- Function: drives a toy's wheel axle from a motor pinion, at up to 950 rpm, dry and unguarded.
- Pinion: 10 teeth, module 0.5, pressure angle 20°, profile shift +0.3, tip diameter 6.3 mm.
- Centres: 17.2 mm nominal; cut wood and bearing play move them between 17.0 and 17.4 mm.
- Ratio wanted: 5.8 to 1.
- Axle: 2 mm steel with a straight knurl 4.4 mm long at the gear's place.
- Room: fixed parts lie 17 mm from the axle's centre, in front and above.
- Torque: 22 mN m when the wheels are forced to skid.
- A child may handle it during assembly.
- Make 20,000 a year.

Ten teeth times 5.8 gives 58 teeth. At module 0.5 the tips reach 15 mm radius, which leaves 2 mm to the nearest fixed parts. The load on the teeth is 22 / 14.5 = 1.5 N, so a 2 mm face in acetal is enough, and it needs no grease. Moulding forms every tooth at once, where hobbing would cut each gear separately.

The centres can close up to 17.0 mm, so the teeth are thinned by 0.12 mm and the roots cut 1.35 modules deep. The pinion then neither jams nor touches bottom.

A 2 mm wide disc would grip the shaft poorly and could wobble. A boss of 5 mm diameter on one side makes the bore 5 mm long, enough to cover the whole knurl. The bore is 1.95 mm for a press fit, with a 0.3 mm lead-in at both mouths. The boss tapers by 1° to leave the mould and meets the disc in a 0.5 mm radius.

The part in CadQuery (millimetres):

```python
"""Axle gear."""

import math
import cadquery as cq

MODULE = 0.5
PRESSURE_ANGLE = 20
DEDENDUM = 1.35  # modules
GEAR_THINNING = 0.12
GEAR_TEETH = 58
ROOT_R = 0.3 * MODULE
GEAR_W = 2
GEAR_L = 5  # over its boss
BOSS_D, BOSS_R = 5, 0.5
DRAFT = 1
AXLE_D = 2
PRESS_BORE = AXLE_D - 0.05  # press fit on the axle
LEAD_IN = 0.3


def polar(radius, angle):
    return radius * math.cos(math.radians(angle)), radius * math.sin(math.radians(angle))


def tooth_gap(teeth, thinning):
    """The gap between two involute teeth, on +x, open past their tips."""
    pitch = MODULE * teeth / 2
    base = pitch * math.cos(math.radians(PRESSURE_ANGLE))
    outer, root = tip_radius(teeth) + MODULE / 10, pitch - MODULE * DEDENDUM
    width = MODULE * math.pi / 2 + thinning

    def involute(radius):
        angle = math.acos(base / radius)
        return math.tan(angle) - angle

    start = width / (2 * pitch) - involute(pitch)

    def flank(radius):
        return polar(radius, math.degrees(start + involute(radius)))

    # the root fillet's centre lies on the flank's involute, turned back by ROOT_R / base
    centre_r = root + ROOT_R
    centre_angle = math.degrees(start + involute(centre_r) - ROOT_R / base)
    cx, cy = polar(centre_r, centre_angle)
    tangent = math.sqrt(centre_r**2 - base**2) - ROOT_R
    first = math.hypot(base, tangent)
    flank_normal = math.degrees(start + tangent / base) + 90
    dx, dy = polar(ROOT_R, (centre_angle + 180 + flank_normal) / 2)
    mx, my = cx + dx, cy + dy

    x, y = polar(root, centre_angle)
    upper = [flank(first + (outer - first) * (k / 5) ** 1.5) for k in range(6)]
    lower = [(px, -py) for px, py in upper]
    return (
        cq.Workplane("XY")
        .moveTo(x, -y)
        .threePointArc((root, 0), (x, y))
        .threePointArc((mx, my), upper[0])
        .spline(upper[1:], includeCurrent=True)
        .lineTo(outer + MODULE, 0)
        .lineTo(*lower[-1])
        .spline(lower[-2::-1], includeCurrent=True)
        .threePointArc((mx, -my), (x, -y))
        .close()
    )


def tip_radius(teeth):
    return MODULE * (teeth / 2 + 1)


def press_bore(length):
    """The through bore for a 2 mm shaft, with a lead-in at each mouth."""
    r = PRESS_BORE / 2
    return (
        cq.Workplane("XZ")
        .polyline([(0, 0), (r + LEAD_IN, 0), (r, LEAD_IN), (r, length - LEAD_IN), (r + LEAD_IN, length), (0, length)])
        .close()
        .revolve(360, (0, 0), (0, 1))
    )


gap = tooth_gap(GEAR_TEETH, GEAR_THINNING).extrude(GEAR_W).val()
gaps = (
    cq.Workplane("XY")
    .polarArray(0, 180 / GEAR_TEETH, 360, GEAR_TEETH)
    .eachpoint(lambda loc: gap.moved(loc))
)

boss_h = GEAR_L - GEAR_W
boss = cq.Solid.makeCone(
    BOSS_D / 2,
    BOSS_D / 2 - boss_h * math.tan(math.radians(DRAFT)),
    boss_h,
    pnt=cq.Vector(0, 0, GEAR_W),
)

result = (
    cq.Workplane("XY")
    .circle(tip_radius(GEAR_TEETH))
    .extrude(GEAR_W)
    .cut(gaps)
    .union(cq.Workplane(obj=boss))
    .faces("%CONE")
    .edges("<Z")
    .fillet(BOSS_R)
    .cut(press_bore(GEAR_L))
)
```
